Levelling rods keep a robot's wrist upright. Each rod end turns on a pin that stands out from one side of a lug.

- From the free side inward, the pin passes through a ball 25 mm wide, a loose spacer 5.5 mm long and a lug 36 mm thick. All are bored to take 20 mm.
- The rod pushes or pulls with up to 10 kN at the ball's middle, braking included.
- Ball, spacer and lug must be clamped together so that only the rod end's own joint moves.
- Fitters work from both sides with ordinary spanners, and must be able to remove it on site.
- Four per robot, 1,200 a year.

The ball's middle stands 18 mm off the lug, so the pin bends as a cantilever: 10 kN × 18 mm = 180 N m, or 229 MPa in a 20 mm shank. That is too near mild steel's yield for a load that reverses. I turn it from 42CrMo4 bar bought at 30 HRC, which needs no hardening afterwards.

The shank is 19.98 mm and slides in by hand. It stops 5 mm short of the lug's far face, with a relief groove before the M16 thread. The nut therefore pulls on the stack and never bottoms on the shank. A 25 mm threaded tail takes a washer and a self-locking nut. The head is 28 mm across and 4 high, with two milled flats for a 24 mm spanner.

CAD program (build123d, mm):

```python
"""Rod pin."""

from build123d import *

SLIP = 0.04
EAR = 36
BALL_WIDTH = 25
ROD_SPACER = 5.5
ROD_PIN = 20
LOW = (Align.CENTER, Align.CENTER, Align.MIN)


def outline(*corners):
    """A polygon; a corner's third number is its radius."""
    with BuildSketch() as sketch:
        Polygon(*[c[:2] for c in corners], align=None)
        for x, y, r in [c for c in corners if len(c) == 3]:
            fillet(sketch.vertices().sort_by_distance((x, y, 0))[0], r)
    face = sketch.face()
    return face if face.normal_at().Z > 0 else -face


def turned(*corners):
    """The half section (r, z) of a round piece, to be revolved about z."""
    return Plane.XZ * outline(*corners)


ROD_GRIP, ROD_TAIL = BALL_WIDTH + ROD_SPACER + EAR, 25
ROD_PIN_SECTION = [(0, 4), (13.5, 4), (14, 3.5), (14, 0), ((ROD_PIN - SLIP / 2) / 2, 0), ((ROD_PIN - SLIP / 2) / 2, 6 - ROD_GRIP), (9, 5 - ROD_GRIP), (6.6, 5 - ROD_GRIP), (6.6, 1 - ROD_GRIP), (8, 1 - ROD_GRIP),
                   (8, 1.5 - ROD_GRIP - ROD_TAIL), (6.5, -ROD_GRIP - ROD_TAIL), (0, -ROD_GRIP - ROD_TAIL)]

with BuildPart() as pin:
    revolve(turned(*ROD_PIN_SECTION), Axis.Z)
    with Locations((-17, 0, 0), (17, 0, 0)):  # flats for a 24 mm spanner
        Box(10, 30, 4, align=LOW, mode=Mode.SUBTRACT)

result = pin.part
```
